We need the fixed axle on which the tool rocker of a drone inspection arm swings through 49°. Distances run outward from the far face of the arm plate.

- The plate is 3 mm thick, with a 6 mm reamed hole. A collar with a 3.4 mm bore lies on its other face.
- Two ball bearings, bore 6 mm and 4 mm wide, sit at 2.5 to 6.5 mm and at 15.5 to 19.5 mm. A loose spacer lies between them. Their inner rings are 7.8 mm across.
- The rocker turns 1.5 mm off the plate and has an 11 mm bore.

Plate and inner rings must both be clamped without play. A knock on the arm sends 1.7 N m of bending through the axle. It works in rust dust and wet gel. Make 60 a year.

Wet gel and a ground-bearing fit point to stainless; 303 turns and taps well, and every surface is round, so it is a lathe part.

- The journal is 5.99 mm, a sliding fit in bearings and plate.
- A foot 14 mm across and 1 mm thick bears on the plate and leaves 0.5 mm to the rocker.
- From the foot a 7.4 mm shoulder runs through the rocker's bore to the first bearing. It is smaller than the 7.8 mm inner ring, so it touches nothing that turns.
- The outer end has an M4 thread to clamp the bearings, the plate end an M3 thread to suit the collar. Both ends stop 0.3 mm short, so the screws clamp the stack and not the shaft.

The weakest section is the journal at the first bearing, over the M3 hole: 1,700 N mm / 20 mm³ is about 85 MPa, roughly a third of yield.

The part in FreeCAD (millimetres):

```python
"""Swing shaft. Z = 0 is its outer end, and Z runs towards the plate, whose far face is at Z = 19.2.

The _FAR, _NEAR and _X values count from the middle of the plate, negative outward.
"""

import FreeCAD as App
import Part
from FreeCAD import Vector

PITCH = {2: 0.4, 2.5: 0.45, 3: 0.5, 4: 0.7, 5: 0.8}
LEAD_IN = 0.3
PLATE_T = 3
PLATE_FAR, PLATE_NEAR = -PLATE_T / 2, PLATE_T / 2
BEARING_BORE = 6
BEARING_W = 4
BEARING_LIP = 0.8
BEARING_SPAN = 13
ROCKER_NEAR = PLATE_FAR - 1.5
ROCKER_FAR = ROCKER_NEAR - PLATE_T
PILOT_L = 1.2
HOUSING_X = ROCKER_FAR + PILOT_L
BEARING_X = [HOUSING_X + BEARING_LIP - BEARING_W - k * BEARING_SPAN for k in (0, 1)]  # their far faces
JOURNAL_PLAY = 0.01
SPACER_D = 7.4
SHAFT_FOOT_D = 14
SHAFT_FOOT_T = 1
SHAFT_SHORT = 0.3
SHAFT_X = BEARING_X[1] + SHAFT_SHORT
SHAFT_L = PLATE_NEAR - SHAFT_SHORT - SHAFT_X
SHAFT_SHOULDER, SHAFT_SEAT = BEARING_X[0] + BEARING_W - SHAFT_X, PLATE_FAR - SHAFT_X
SHAFT_ENDS = {"far": (4, 7, 8.5), "near": (3, 7, 8.5)}  # thread, its depth, and the drill's

shaft = Part.makeCylinder((BEARING_BORE - JOURNAL_PLAY) / 2, SHAFT_L)
shaft = shaft.makeChamfer(LEAD_IN, [e for e in shaft.Edges if isinstance(e.Curve, Part.Circle)])
foot = Part.makeCylinder(SHAFT_FOOT_D / 2, SHAFT_FOOT_T, Vector(0, 0, SHAFT_SEAT - SHAFT_FOOT_T))
spacer = Part.makeCylinder(SPACER_D / 2, SHAFT_SEAT - SHAFT_SHOULDER, Vector(0, 0, SHAFT_SHOULDER))
shaft = shaft.multiFuse([foot, spacer]).removeSplitter()

ends = ((Vector(0, 0, 0), Vector(0, 0, 1)), (Vector(0, 0, SHAFT_L), Vector(0, 0, -1)))
for (end, inward), (d, tapped, drilled) in zip(ends, SHAFT_ENDS.values()):
    shaft = shaft.cut(Part.makeCylinder(d / 2, tapped, end, inward))
    shaft = shaft.cut(Part.makeCylinder((d - PITCH[d]) / 2, drilled, end, inward))

result = shaft
Part.show(result)
```
